- A small fixed axle that carries the rear bearing of a spinning gear in a robot's gearbox, and keeps the gear from moving back.
- Datum: face of the aluminium plate that holds it. The plate has a Ø13 H7 bore, 13 mm deep.
- Bearing 15 × 28 × 7, from 5 to 12 mm ahead of the plate. Its outer ring is pressed in the gear and turns; its inner ring stands still, is about Ø19 across its shoulder, and must slide on at assembly.
- Leave about 0.3 mm of end play.
- Radial load at the bearing's middle: up to 1.1 kN. Grease all round.
- Needed: 1,500 a year.

The load acts 8.5 mm from the plate, so the root bends: 1,100 N × 8.5 mm on Ø13 gives about 43 MPa. Heat-treated 42CrMo4 bar carries that easily, and the stud is a plain turning job with two ground seats.

The root is 12 mm long and 0.02 mm over the bore, a light press in aluminium. A sharp edge on its end can shave the bore on the way in, so a 0.5 mm chamfer brings the end down to Ø12.02, which enters freely. The journal is 0.025 mm under 15 mm, so the bearing slides on as the plate closes the gearbox.

Between them stands a Ø19 collar, 4.7 mm thick. It seats on the plate, touches only the bearing's inner ring and leaves the 0.3 mm of play.

The part in CadQuery (millimetres):

```python
"""Tail stud. z = 0 is the bearing's rear face, 5 mm ahead of the plate's face (z = -5); +z points away from the plate."""

import cadquery as cq

BEARING_PLAY = 0.025  # one ring of each bearing is pressed (k5, N7), the other slides (f6, H7)
STUD_GRIP = 0.02  # p6 stud in aluminium
END_PLAY = 0.3  # between the bearing and the collar
LEAD = 0.5  # lead-in chamfer

MOUNT_JOINT = 203
GEAR_X = {"T": 208}
BEARING = {"6902": (15, 28, 7)}

TAIL_ROOT = 12
STUD_PILOT = 13

plate_face = MOUNT_JOINT - GEAR_X["T"]
bore, _, width = BEARING["6902"]

root = (
    cq.Workplane("XY", origin=(0, 0, plate_face - TAIL_ROOT))
    .circle((STUD_PILOT + STUD_GRIP) / 2)
    .extrude(TAIL_ROOT)
    .faces("<Z")
    .edges()
    .chamfer(LEAD)  # leads the root into its bore
)

collar = (
    cq.Workplane("XY", origin=(0, 0, plate_face))
    .circle(19 / 2)
    .extrude(-END_PLAY - plate_face)
    .faces("<Z or >Z")
    .edges()
    .chamfer(LEAD)
)

journal = (
    cq.Workplane("XY", origin=(0, 0, -END_PLAY))
    .circle((bore - BEARING_PLAY) / 2)
    .extrude(width + END_PLAY)
    .faces(">Z")
    .edges()
    .chamfer(LEAD)
)

result = root.union(collar).union(journal)
```
